An emergency stop button on each flank of a driverless truck must stay put when it is struck. The bracket is fixed to the front of a steel bulkhead by two M6 screws, 27 mm in from the bulkhead's side edge and 58 mm apart in height. The button points sideways; its axis is 56 mm in front of the bulkhead, midway between the screws, and its seat 8 mm outside the bulkhead's edge. It fits a standard 22 mm panel hole and has a yellow ring 50 mm across. A fist may hit it with 300 N. Hands brush past it in daily use, indoors. Both flanks together need 600 brackets a year.

An angle folded once from 3 mm sheet holds the button on one leg and the screws on the other. A blow of 300 N acts 56 mm from the bulkhead, so the fold carries 16.8 N·m: 133 MPa across 82 mm. In the foot, the two 6.6 mm holes leave 69 mm and raise that to 159 MPa. S355 takes it without a rib.

The face is 104 deep and 82 high, which gives the 50 mm ring a border of at least 16 mm. The button's hole is 22.5 mm. The foot is 48 wide, so 13 mm of it lie beyond the screws and brace it against the blow.

Hole and screws are symmetrical about mid height. Turned over, the same part fits the other flank. Its front corners are rounded by 8 mm and the edges tumbled for passing hands.

The part in FreeCAD (millimetres):

```python
"""Stop bracket. Its face is x = 0 and its foot y = 0."""

import math

import FreeCAD as App
import Part
from FreeCAD import Vector

T3 = 3.04
CLEAR = {3: 3.4, 4: 4.5, 5: 5.5, 6: 6.6, 8: 9, 10: 11, 12: 13.5}  # ISO 273 clearance holes
PANEL_HOLE = 22.5  # IEC 60947-5-1 push buttons
STOP_X = 338
STOP_PLATE = (104, 82)
STOP_FOOT = 48
STOP_SCREW_X = 303
STOP_SCREW_Z = (-29, 29)


def folded(foot, height, t, r, width):
    """Sheet of thickness t with a foot and an upright plate, bent to an inside radius r."""
    z = -width / 2
    outer = r + t
    s = math.sqrt(0.5)
    points = [
        Vector(outer, 0, z),
        Vector(foot, 0, z),
        Vector(foot, -t, z),
        Vector(outer, -t, z),
        Vector(t, -outer, z),
        Vector(t, -height, z),
        Vector(0, -height, z),
        Vector(0, -outer, z),
    ]
    inner_mid = Vector(outer - r * s, -outer + r * s, z)
    outer_mid = Vector(outer - outer * s, -outer + outer * s, z)
    section = Part.Wire([
        Part.LineSegment(points[0], points[1]).toShape(),
        Part.LineSegment(points[1], points[2]).toShape(),
        Part.LineSegment(points[2], points[3]).toShape(),
        Part.Arc(points[3], inner_mid, points[4]).toShape(),
        Part.LineSegment(points[4], points[5]).toShape(),
        Part.LineSegment(points[5], points[6]).toShape(),
        Part.LineSegment(points[6], points[7]).toShape(),
        Part.Arc(points[7], outer_mid, points[0]).toShape(),
    ])
    return Part.Face(section).extrude(Vector(0, 0, width))


part = folded(STOP_FOOT, STOP_PLATE[0], T3, 3, STOP_PLATE[1])

corners = [e for e in part.Edges
           if abs(e.CenterOfMass.y + STOP_PLATE[0]) < 0.01 and abs(e.Length - T3) < 0.01]
part = part.makeFillet(8, corners)

holes = [Part.makeCylinder(PANEL_HOLE / 2, T3, Vector(T3, -(STOP_PLATE[0] / 2 + 4), 0), Vector(-1, 0, 0))]
for z in STOP_SCREW_Z:
    holes.append(Part.makeCylinder(CLEAR[6] / 2, T3, Vector(STOP_X - STOP_SCREW_X, 0, z), Vector(0, -1, 0)))

result = part.cut(holes)
Part.show(result)
```
